- Role: one of two toothed iron cores that turn a stepper motor's shaft, with a magnet between them. Four steps of 1.8° must advance the rotor by one tooth.
- Stator: 25.1 mm bore, teeth at 7.2° pitch with 0.93 mm grooves, 23.45 mm long. A cap's spigot fills the last 1.1 mm of the bore. The rotor should come as close to the teeth as it can without rubbing.
- Shaft: journals of 5.004 mm, which the core must pass, then a straight-knurled seat, 5.2 mm over its crests.
- Magnet: ring, 23.5 mm outside and 1.5 mm thick, against one face.
- Spacer: 7.5 mm outside, against the other face.
- Torque: 0.21 N m through each core to the shaft.
- Flux changes at up to 500 Hz; temperature up to 80 °C.
- 600,000 a year, two in each motor.

Four steps of 1.8° make 7.2°, so the core has 50 teeth. I stamp it from 0.35 mm M270-35A sheet and interlock the sheets in the die; thin sheets keep losses down as the flux changes. Twenty-nine sheets give 10.15 mm. Two cores and the magnet are then 21.8 mm long and fit in the stator, clear of the spigot.

The grooves are 0.93 mm wide, like the stator's, and 0.55 mm deep with round bottoms. The teeth between them are about 0.64 mm wide, still wider than the sheet is thick, which the punch needs.

The bore is 5.14 mm. It clears the journals and grips the knurl with 0.06 mm of interference, where 0.21 N m is only about 80 N at the crests. Bore and ends stay as stamped. The outside is ground to 25 mm once the core is on its shaft, which makes a 0.05 mm air gap possible.

The part in build123d (millimetres):

```python
"""Rotor core."""

from build123d import *

SHEET = 0.35  # of stator and rotor
KNURL_D = 5.2
CORE_BORE = KNURL_D - 0.06  # passes clear over the journals and grips on the crests only
ROTOR_TEETH = 50
ROTOR_D = 25
CORE_L = 29 * SHEET
GROOVE_W = 0.93
ROTOR_GROOVE = 0.55


def rotor_sheet(stock=0):
    with BuildSketch() as sheet:
        Circle(ROTOR_D / 2 + stock)
        Circle(CORE_BORE / 2, mode=Mode.SUBTRACT)
        with PolarLocations(ROTOR_D / 2, ROTOR_TEETH):
            SlotOverall(2 * ROTOR_GROOVE, GROOVE_W, mode=Mode.SUBTRACT)
    return sheet.sketch


with BuildPart() as core:
    extrude(rotor_sheet(), CORE_L)

result = core.part
```
